An autopilot on a small aircraft floats on four silicone balls, and this piece holds the balls' lower ends above the frame. The datum is the centre of the frame's top face, with y forward. Four M3 screws come at x ±9, y ±9. The ball seats lie at x ±28.5, y ±55, 17 mm up, and their axes lean 15° inward across x. Each ball buttons into a 6.5 mm hole in a 2 mm wall. A USB hub 86 mm long lies across the frame from y 18 to 50; with its cable tie it stands 12 mm high. A USB plug behind it comes as near as x -16.5. The autopilot's supply lead, 2.2 mm thick, crosses the hub's own top, which is 11 mm up. The plate that floats on the balls has its underside 24.5 mm up. The floating mass is about 70 g, so a landing at three times its weight brings some 2 N. One is made a year.

The load is small; the difficulty is reaching over the hub to four tilted seats. Sintered PA12 makes that shape in one piece, built standing on its foot.

The foot is a hollow 30 mm square with 2 mm walls, which leaves 1.5 mm beside the plug and 3 mm behind the hub. It is open at the top, so a driver reaches the four screws on its 3 mm floor. The deck's underside is 13.4 mm above the frame, 1.4 mm clear of the tie. Over the hub itself that leaves 2.4 mm, which just passes the 2.2 mm lead. Two 18 x 20 mm windows take out weight. Beside them the deck is 8.6 mm deep, falling to 5 mm at its edges, which stiffens the 90 mm length. Its crown, 22 mm above the frame, stays 2.5 mm below the floating plate.

Four arms slope from the deck to 12 mm round ears. Each ear is 2 mm thick and square to its ball's axis, so the ball's neck seats evenly all round.

The part in build123d (millimetres):

```python
"""Mount plate. A deep deck on a hollow foot. It reaches over the USB hub, and its four arms slope down to the dampers.

z = 0 is the middle of the dampers' lower seats, 17 mm above the frame's top face."""

from build123d import *

PRINTED_M3 = 3.4
MOUNT_SCREWS = [(x, y) for x in (-9, 9) for y in (-9, 9)]
DAMPER_AT, DAMPER_LEAN, MOUNT_H = (28.5, 55), 15, 17
DAMPER_NECK = 6.5
CORNERS = [(sx, sy) for sx in (-1, 1) for sy in (-1, 1)]
DAMPERS = [Pos(sx * DAMPER_AT[0], sy * DAMPER_AT[1]) * Rot(0, -sx * DAMPER_LEAN, 0) for sx, sy in CORNERS]
EAR_D, EAR_T, EAR_KNEE = 12, 2, 6.5
MOUNT_CROWN, MOUNT_DECK, MOUNT_ARM_ROOT = (9, 5), (32, 90), (4, 30)  # the crown's edge in x and z; the deck's size and an arm's root in x and y
MOUNT_FOOT, MOUNT_WALL, MOUNT_FLOOR, MOUNT_WINDOW, MOUNT_WINDOW_Y = 30, 2, 3, (18, 20), 29


def on_ear(out, up):
    """x and z of a point outward of a damper's axis, and up that axis from its lower seat."""
    return tuple(Vector(DAMPER_AT[0], 0) + Vector(out, up).rotate(Axis.Z, DAMPER_LEAN))[:2]


def winged_deck(deck, arm_root, ear_up, section):
    """A deck with an arm and a leaning ear for each damper. section: x and z of its right half, seen from the rear."""
    ear = Vector(on_ear(0, ear_up)[0], DAMPER_AT[1])
    with BuildPart() as plate:
        with BuildSketch(Plane.XZ):
            Polygon(*section, *[(-x, z) for x, z in section[::-1]], align=None)
        extrude(amount=DAMPER_AT[1] + EAR_D, both=True)
        with BuildSketch():
            RectangleRounded(*deck, 3)
            for sx, sy in CORNERS:
                root, tip = Vector(sx * arm_root[0], sy * arm_root[1]), Vector(sx * ear.X, sy * ear.Y)
                SlotCenterPoint((root + tip) / 2, tip, EAR_D)
        extrude(amount=MOUNT_H, both=True, mode=Mode.INTERSECT)
        with Locations(*[damper * Pos(0, 0, ear_up) for damper in DAMPERS]):
            Cylinder(DAMPER_NECK / 2, 2 * EAR_T, mode=Mode.SUBTRACT)
    return plate.part


knee = on_ear(-EAR_KNEE, -EAR_T)
with BuildPart() as mount:
    add(winged_deck(MOUNT_DECK, MOUNT_ARM_ROOT, -EAR_T / 2, (MOUNT_CROWN, on_ear(-EAR_KNEE, 0), on_ear(EAR_D, 0), on_ear(EAR_D, -EAR_T), knee)))
    with BuildSketch(Plane.XY.offset(-MOUNT_H)):
        RectangleRounded(MOUNT_FOOT, MOUNT_FOOT, 2 * MOUNT_WALL)
    extrude(amount=MOUNT_H + knee[1])
    with BuildSketch(Plane.XY.offset(MOUNT_FLOOR - MOUNT_H)):
        RectangleRounded(MOUNT_FOOT - 2 * MOUNT_WALL, MOUNT_FOOT - 2 * MOUNT_WALL, MOUNT_WALL)
        with GridLocations(1, 2 * MOUNT_WINDOW_Y, 1, 2):
            RectangleRounded(*MOUNT_WINDOW, 3)
    extrude(amount=2 * MOUNT_H, mode=Mode.SUBTRACT)
    with Locations(*[(x, y, MOUNT_FLOOR - MOUNT_H) for x, y in MOUNT_SCREWS]):
        Hole(PRINTED_M3 / 2, MOUNT_FLOOR)

result = mount.part
```
